- Hangs under a toy drone's belly; carries a tilting camera pod, a Wi-Fi board and a downward camera.
- Datum: floor under the centreline, z up, nose toward -y, mm.
- Body: four posts at (±13, -16) and (±13, 1), ending at z 7.5, take 1.4 mm screws. The body's floor is at z 15.3 from y -22 to 20.4; ahead of that it is at 19.3 as far as y -31 and at 36 over the pod, and behind it at 8.5.
- Pod: axis at y -52, z 16.2; shoulders end at x ±19.9, with 6 mm axles beyond. A rubber ring, 1.5 thick, lies in a 5 mm groove at x 23.4 and must hold the angle by friction. Keys beside the shoulders reach 5.4 from the axis; straight down, their undersides are 2 below it and must stop. The pod's lower front edge swings 17.5 from the axis.
- A separate cap closes over the axles at z 16.2. Four 1.4 x 5 screws hold it, at (±23.6, -59.5) and (±22.4, -34.3), with their heads at z 18.
- Wi-Fi board: 19 x 28, centred at y -10, gives 1 W. Its strip antenna, 24 x 5, is stuck to the fork's floor, centred at (7, -33.6). Camera: 8.5 square, 7 mm lens, at y 12.
- No side cores; 200,000 a year.

The pod's axles can't be threaded into closed bearings, so I split the bearings at the axis, z 16.2. Tray, fork and the lower halves of both barrels then become one ABS moulding that draws vertically, with 1.1 mm walls.

The axles lie in 6.25 mm bores. Round the rubber ring the seat is 7.5 mm; over a 5 mm groove that leaves 1.25 mm for a 1.5 mm ring, a squeeze of 17 per cent. A web under that seat supports it. Notches beside the bores let the keys swing, and their floor, 2 mm below the axis, is the stop at straight down.

On feet that end at the brief's floor, z 0, the pod hangs too low for landing. Its lower front edge swings 17.5 mm from an axis that is 16.2 mm above that floor, so between about 35 and 79 degrees of tilt it reaches below such feet, by up to 1.3 mm, and takes the landing. So I've asked the designers of the front legs and of the chassis, which has the rear feet, to make all the feet 5 mm longer before the drone is built. With 2 mm the pod would clear the ground by only 0.7 mm, and the front feet stand on folding arms, 85 mm from the hinges, where half a degree of give uses that up; 5 mm leaves 3.7 mm, or 2.5 degrees. The tray hangs from the body, so it keeps its shape and the brief's heights; only the ground moves, to z -5, which is 21.2 mm below the axis.

Behind the fork the floor drops to z 4.8, for room under the body. Wells round the four screws rise to meet the posts. Low ledges lift the Wi-Fi board and slots under it let its heat out. The downward camera sits in a square pocket over a 7.2 mm hole.

The model, in CadQuery:

```python
"""Camera tray."""

import math
import cadquery as cq

DRAFT = 1.0
HULL_WALL = 1.15
TRAY_WALL = 1.1
SMALL_SCREW = dict(d=1.4, length=5, pilot=1.1, clear=1.6, bore=3.1, boss=3.1)
BELLY_Z = 8.5
FLOOR_Z = 15.3
TRAY_SCREWS, TRAY_SEAT, TRAY_BOSS = [(s * 13, y) for s in (-1, 1) for y in (-16, 1)], 6.3, 7.5
TILT_AT = (-52, 16.2)
TILT_KEY = 2
TILT_KEY_R = 5
LENS_D = 7
AXLE_R = 3
O_RING_X = 23.4
BARREL_R, BARREL_IN, BARREL_OUT, DOME_R, DOME_TIP = 10, 20.2, 27.2, 7.3, 30.7
CARRIER = [(20.9, -38.3, 1.5), (20.9, -52, 0), (25.2, -52, 0), (25.2, -32.3, 2.5), (18.2, -27.3, 1.5), (18.2, 20.2, 1.5)]
TRAY_LOW, FORK_LOW, FORK_TOP, FORK_SEAT = 4.8, 7.6, 19.2, 18
FORK_SCREWS = [(s * x, y) for s in (-1, 1) for x, y in ((23.6, -59.5), (22.4, -34.3))]
TRAY_SLOTS = [*[(-6, 6, y) for y in (-22, -18, -14, -2, 2)], *[(-15.8, 15.8, y) for y in (-10, -6)], (-19, -7, -34),
              *[(s * x, s * 15.8, y) for s in (1, -1) for x, y in ((10.3, -22), (7, 7), (7, 11), (7, 15))]]
VIDEO_Y = -10
DOWN_CAMERA_Y = 12
MODULE_SIDE = 8.5
FORK_SEAM = TILT_AT[1]


def slope(height, angle=DRAFT):
    return abs(height) * math.tan(math.radians(angle))


def both(half):
    return [*half, *[(-p[0], *p[1:]) for p in reversed(half) if p[0]]]


def oblong(x0, y0, x1, y1, r=0):
    (x0, x1), (y0, y1) = sorted((x0, x1)), sorted((y0, y1))
    return [(x0, y0, r), (x1, y0, r), (x1, y1, r), (x0, y1, r)]


def inset(outline, by):
    """The outline with its sides moved inward."""
    corners, moved = [cq.Vector(*p[:2]) for p in outline], []
    for k, here in enumerate(corners):
        a, b = (here - corners[k - 1]).normalized(), (corners[(k + 1) % len(corners)] - here).normalized()
        turn = a.cross(b).z
        point = here + (b - a) * (by / turn)
        r = outline[k][2] if len(outline[k]) > 2 else 0
        moved.append((point.x, point.y, r and max(r - math.copysign(1, turn) * by, 0.2)))
    return moved


def contour(outline, z=0, plane="XY"):
    """The outline as a wire with its corners rounded."""
    corners, runs = [cq.Vector(*p[:2]) for p in outline], []
    for k, here in enumerate(corners):
        r = outline[k][2] if len(outline[k]) > 2 else 0
        a, b = (corners[k - 1] - here).normalized(), (corners[(k + 1) % len(corners)] - here).normalized()
        half = a.getAngle(b) / 2
        runs.append([here + a * (r / math.tan(half)), here + (a + b).normalized() * (r / math.sin(half) - r), here + b * (r / math.tan(half))] if r else [here])
    path = cq.Workplane(plane).workplane(offset=z).moveTo(runs[0][0].x, runs[0][0].y)
    for k, run in enumerate(runs):
        if k:
            path = path.lineTo(run[0].x, run[0].y)
        if len(run) > 1:
            path = path.threePointArc(run[1], run[2])
    return path.close()


def loft(*sections):
    return cq.Workplane(obj=cq.Solid.makeLoft([section.val() for section in sections], True))


def prism(outline, z0, z1, draft=0, plane="XY"):
    """The outline at z0 drawn out to z1; it narrows on the way by the draft angle, or widens if that is negative."""
    if not draft:
        return contour(outline, z0, plane).extrude(z1 - z0)
    return loft(contour(outline, z0, plane), contour(inset(outline, slope(z1 - z0, draft)), z1, plane))


def across(profile, half=70):
    """A side profile (y, z) drawn out across the aircraft."""
    return prism(profile, -half, half, plane="YZ")


def block(x0, y0, z0, x1, y1, z1):
    return prism(oblong(x0, y0, x1, y1), z0, z1)


def post(at, d, z0, z1, draft=0, plane="XY"):
    """A round post of diameter d at z0; it narrows toward z1 by the draft angle, or widens if that is negative."""
    base = cq.Plane.named(plane)
    start, way, height = base.toWorldCoords((*at, z0)), base.zDir * math.copysign(1, z1 - z0), abs(z1 - z0)
    if draft:
        return cq.Workplane(obj=cq.Solid.makeCone(d / 2, d / 2 - slope(height, draft), height, start, way))
    return cq.Workplane(obj=cq.Solid.makeCylinder(d / 2, height, start, way))


def pair(solid):
    return solid.mirror("YZ", union=True)


def barrel_form(wall):
    section = [(BARREL_IN, 0, 0), (BARREL_IN + 0.4, BARREL_R, 0.7), (BARREL_OUT - 0.15, BARREL_R, 0.7), (BARREL_OUT, DOME_R, 0), (DOME_TIP - 0.5, DOME_R - 1, 3.7), (DOME_TIP, 0, 0)]
    if wall:
        section = [(x, y if k not in (0, 5) else 0, r) for k, (x, y, r) in enumerate(inset(section[::-1], wall)[::-1])]
    return pair(contour(section).revolve(360, (0, 0, 0), (1, 0, 0)).translate((0, *TILT_AT)))


def carrier_form(wall=0):
    """Tray, fork and barrels as one body, wall under its skin."""
    plan = inset(both(CARRIER), wall)
    side = [(-70, FORK_LOW), (-29.5, FORK_LOW), (-27, TRAY_LOW), (40, TRAY_LOW), (40, FORK_TOP), (-70, FORK_TOP)]
    return (
        loft(contour(inset(plan, slope(FORK_SEAM - 3)), 3), contour(plan, FORK_SEAM), contour(inset(plan, slope(21 - FORK_SEAM)), 21))
        .intersect(across(inset(side, wall)))
        .union(barrel_form(wall))
    )


def over_tray():
    return across([(-90, FORK_SEAM), (-22.45, FORK_SEAM), (-22.1, FLOOR_Z), (50, FLOOR_Z), (50, 50), (-90, 50)])


def key_ways():
    """The notches in which the camera's keys swing; in the tray their floor is the stop at straight down, and the stop at level is in the cap"""
    (y, z), r = TILT_AT, math.hypot(TILT_KEY, TILT_KEY_R) + 0.2
    return pair(prism([(y, z - TILT_KEY), (y, z + r), (y - r, z + r, r - 0.2), (y - r - 0.05, z - TILT_KEY)], BARREL_IN - 1, BARREL_IN + 1.7, plane="YZ"))


def tray_notch():
    """The tray's rear wall is left out where the chassis covers it"""
    return prism(oblong(-15.5, 18.2, 15.5, 22), BELLY_Z + 1, FLOOR_Z + 1, -DRAFT)


tray = carrier_form().cut(carrier_form(TRAY_WALL)).cut(over_tray())

# bosses, the seats of the video module and the downward camera, and slots that cool and lighten
inside = prism(oblong(O_RING_X - 0.7, TILT_AT[0] - 7, O_RING_X + 0.7, TILT_AT[0] + 4.9), FORK_SEAM, 4, -0.6)
for at in FORK_SCREWS:
    inside = inside.union(post(at, SMALL_SCREW["boss"], FORK_SEAM, 4, -0.6))
for at in TRAY_SCREWS:
    inside = inside.union(post(at, SMALL_SCREW["bore"] + 2 * TRAY_WALL, TRAY_BOSS, TRAY_LOW, -0.6))
seat = oblong(-MODULE_SIDE / 2, DOWN_CAMERA_Y - MODULE_SIDE / 2, MODULE_SIDE / 2, DOWN_CAMERA_Y + MODULE_SIDE / 2)
inside = inside.union(prism(inset(seat, -0.1 - HULL_WALL), TRAY_LOW, TRAY_LOW + 3).cut(prism(inset(seat, -0.1), TRAY_LOW + 1.7, 12)))
x, y = FORK_SCREWS[-1]
inside = inside.union(pair(block(x - 0.8, y - 1.2, 4, x + 4, y + 4, FORK_SEAM)))
for y in (-12, 8):
    inside = inside.union(pair(block(6.5, VIDEO_Y + y, TRAY_LOW, 8.5, VIDEO_Y + y + 4, TRAY_LOW + 1.8)))
tray = tray.union(inside.intersect(carrier_form(TRAY_WALL / 2)))

for at in FORK_SCREWS:
    tray = tray.cut(post(at, SMALL_SCREW["pilot"], FORK_SEAM + 0.1, FORK_SEAT - SMALL_SCREW["length"] - 0.7))
for at in TRAY_SCREWS:
    tray = tray.cut(post(at, SMALL_SCREW["bore"], TRAY_SEAT, TRAY_LOW - 1, -0.6))
    tray = tray.cut(post(at, SMALL_SCREW["clear"], TRAY_SEAT - 0.1, TRAY_BOSS + 0.1))
for x0, x1, y in TRAY_SLOTS:
    tray = tray.cut(prism(oblong(x0, y - 1.3, x1, y + 1.3, 1), 3, FORK_LOW + 2))
tray = tray.cut(post((0, DOWN_CAMERA_Y), LENS_D + 0.2, 3, 9)).cut(tray_notch())

# The bores of the axles, and the seat that squeezes the friction ring
tray = (
    tray.cut(post(TILT_AT, 2 * AXLE_R + 0.25, -22, 22, plane="YZ"))
    .cut(post(TILT_AT, 7.5, O_RING_X - 1.1, O_RING_X + 1.1, plane="YZ"))
    .cut(key_ways())
)

result = tray
```
